In a motor-driven pipette, this piece joins the lead nut to the piston. The datum is the middle of the guide block's face, with M3 threads 10 mm apart vertically and 15 mm across, 3 mm deep. The lead screw's axis is 17 mm out; its nut has an 8 mm body and M2.5 holes 13.5 mm apart. The piston's axis is 49 mm out and its top is 9 mm up. It hangs on a 4 x 10 mm shoulder screw with a 1 mm wave washer, and needs 0.5 mm of sideways float. Two 4 mm ejector rods, 13 mm to each side of it, are pushed down from the same level. The screw gives up to 60 N. Travel upward is 35 mm; 0.5 mm later a fixed pin must stop the piece. Its underside is 49.5 mm up, and it reaches 4 mm out, 13.5 mm to one side. 120 a year.

Force goes in at the nut and out at the piston, 32 mm apart, and the guide block takes the couple: 60 x 32 = 1,920 N mm. An angle milled from solid 6061 aluminium carries this without a joint.

Its horizontal plate is 9 mm thick, which with the 1 mm washer fills the 10 mm shoulder. At 32 mm wide it covers both ejector rods, so its flat underside pushes them. The piston's hole is 5 mm for a 4 mm shoulder, which gives the float.

The vertical wall is 5.5 mm thick, so M3 x 8 screws reach 2.5 mm into the block's 3 mm threads.

The plate's top would meet the stop pin 3.5 mm before the end of its travel. A rebate 5 mm wide and 4 mm deep along the wall lets the pin in and sets the stop at 35.5 mm. Under it 5 mm of metal remain, stressed to about 14 MPa.

The model, in build123d:

```python
"""Piston slider. z is up and -y is out; the middle of the guide block's face, the brief's datum, lies at (0, -55, -64)."""

from dataclasses import dataclass, replace
from build123d import *

FORE = (0, -1, 0)
UP = (0, 0, 1)
CUT = Mode.SUBTRACT
HANGING = (Align.CENTER, Align.CENTER, Align.MAX)
PITCH = {2.5: 0.45, 3: 0.5, 4: 0.7, 5: 0.8, 6: 1, 8: 1.25, 12: 1.75}
CLEARANCE = {2.5: 2.9, 3: 3.4, 3.5: 3.9, 4: 4.5, 5: 5.5, 6: 6.6, 12: 13}
COUNTERBORE = {2.5: 5, 3: 6, 4: 8, 5: 10, 6: 11}
CAP = "ISO4762"
BUTTON = "ISO7380"
SUNK = "ISO10642"
TAPPING = "TAPPING"
SUNK_TAPPING = "WOOD"
DOWEL = "ISO2338"
FORMING = (TAPPING, SUNK_TAPPING)
SUNK_HEADS = {SUNK: 2.24, SUNK_TAPPING: 2}  # head diameter over d
PILOT_HOLE = 2.7  # for the 3.5 thread-forming screw in ABS
LEAD_IN = 0.4


def grid(us, vs):
    return [(u, v) for u in us for v in vs]


def both(half):
    return (-half, half)


def facing(point, way):
    """The place at a point whose z axis looks along way."""
    return Plane(point, z_dir=way).location


@dataclass(frozen=True)
class Screws:
    """Like screws: each bears at one of the points, its head looks along way, and it passes grip before its thread.

    Of a dowel, the point is its free end, and grip is what stands out of its seat.
    """
    kind: str
    d: float
    length: float
    grip: float
    way: tuple
    points: list

    @property
    def name(self):
        return f"{self.kind} {'' if self.kind in (*FORMING, DOWEL) else 'M'}{self.d:g}x{self.length:g}"

    def at(self, depth=0):
        return [facing(Vector(p) - Vector(self.way) * depth, self.way) for p in self.points]

    def moved(self, place):
        turn = Location((0, 0, 0), place.orientation)
        return replace(self, way=tuple((turn * Pos(self.way)).position), points=[tuple((place * Pos(p)).position) for p in self.points])


@dataclass(frozen=True)
class Guide:
    """A miniature profile rail and its block."""
    name: str
    rail: tuple  # width, height
    pitch: float
    seat: float  # height of the screw heads' seat
    block: tuple  # length, width, height over the rail's underside
    holes: tuple  # along, across, depth of their M3 thread
    grams: tuple  # a metre of rail, a block


MGN9 = Guide("MGN9C", (9, 6.5), 20, 3, (29, 20, 10), (10, 15, 3), (380, 16))


@dataclass(frozen=True)
class Nut:
    """A flanged anti-backlash lead nut."""
    bore: float
    lead: float
    body: tuple  # diameter, length
    flange: tuple  # length, width, thickness
    holes: float
    thread: float


TR8, TR5 = Nut(8, 8, (10, 15), (22, 12, 3.5), 16, 3), Nut(5, 2, (8, 8), (19, 10, 2.5), 13.5, 2.5)


def block_screws(guide, middles, length):
    """Screws through a carriage into blocks that stand at these places along the rail."""
    grip = length - guide.holes[2] + 0.5
    spots = grid(both(guide.holes[0] / 2), both(guide.holes[1] / 2))
    return Screws(CAP, 3, length, grip, UP, [(m + u, v, guide.block[2] + grip) for m in middles for u, v in spots])


def nut_screws(nut):
    return Screws(CAP if nut == TR8 else BUTTON, nut.thread, 8, nut.flange[2], UP, [(x, 0, nut.flange[2]) for x in both(nut.holes / 2)])


NOZZLE_Y = -104
P_SCREW_Y = -72
PLATE_YS = (-45, -39)
P_RAIL_Z = -45.5
P_BLOCK_Z = -64
SLIDER_ZS = (-74, -55, -46)
SLIDER_HALF = 16
SLIDER_WALL = 5.5
P_RAIL_AT = Plane((0, PLATE_YS[0], P_RAIL_Z), x_dir=UP, z_dir=FORE).location
P_NUT_AT = Pos(0, P_SCREW_Y, SLIDER_ZS[2])
P_BLOCK_SCREWS = block_screws(MGN9, [P_BLOCK_Z - P_RAIL_Z], 8).moved(P_RAIL_AT)
SLIDER_REBATE = (5, 4)
P_NUT_SCREWS = nut_screws(TR5).moved(P_NUT_AT)
SHOULDER_D, PISTON_FLOAT, WAVE_WASHER = 4, 0.5, (8, 4.2, 1)
PISTON_SCREW = Screws(CAP, 3, 15, SLIDER_ZS[2] - SLIDER_ZS[1] + WAVE_WASHER[2], UP, [(0, NOZZLE_Y, SLIDER_ZS[2] + WAVE_WASHER[2])])


def block(xs, ys, zs, mode=Mode.ADD):
    """A box between these limits."""
    with Locations((min(xs), min(ys), min(zs))):
        Box(*(abs(b - a) for a, b in (xs, ys, zs)), align=(Align.MIN,) * 3, mode=mode)


def holes(places, d, depth, lead_in=0):
    """Holes that go in along -z of each place."""
    with Locations(*places):
        Cylinder(d / 2, depth, align=HANGING, mode=CUT)
        if lead_in:
            Cone(d / 2, d / 2 + lead_in, lead_in, align=HANGING, mode=CUT)


def clearance(*sets, counterbore=0):
    """Clearance holes for these screws, with their countersinks, or counterbores of that depth."""
    for s in sets:
        d = CLEARANCE[s.d]
        holes(s.at(), d, s.grip, (SUNK_HEADS[s.kind] * s.d - d) / 2 if s.kind in SUNK_HEADS else 0)
        if counterbore:
            holes(s.at(-counterbore), COUNTERBORE[s.d], counterbore)


def tapped(*sets, through=0):
    """Tapped holes for these screws, blind or through a wall; pilot holes for thread-forming screws."""
    for s in sets:
        if s.kind in FORMING:
            holes(s.at(s.grip), PILOT_HOLE, s.length - s.grip + 2)
        elif through:
            holes(s.at(s.grip), s.d, through)
        else:
            thread = s.length - s.grip + 2 * PITCH[s.d]
            holes(s.at(s.grip), s.d, thread)
            holes(s.at(s.grip), s.d - PITCH[s.d], thread + 2 * PITCH[s.d])


back = PLATE_YS[0] - MGN9.block[2]
with BuildPart() as slider:
    block(both(SLIDER_HALF), (NOZZLE_Y - 6, back), SLIDER_ZS[1:])
    block(both(SLIDER_HALF), (back - SLIDER_WALL, back), SLIDER_ZS[:2])
    block(both(SLIDER_HALF), (back - SLIDER_REBATE[0], back), (SLIDER_ZS[2] - SLIDER_REBATE[1], SLIDER_ZS[2]), CUT)
    holes([P_NUT_AT], TR5.body[0] + 0.1, SLIDER_ZS[2] - SLIDER_ZS[1], LEAD_IN)
    holes(PISTON_SCREW.at(), SHOULDER_D + 2 * PISTON_FLOAT, PISTON_SCREW.grip)
    clearance(P_BLOCK_SCREWS)
    tapped(P_NUT_SCREWS, through=SLIDER_ZS[2] - SLIDER_ZS[1])

result = slider.part
```
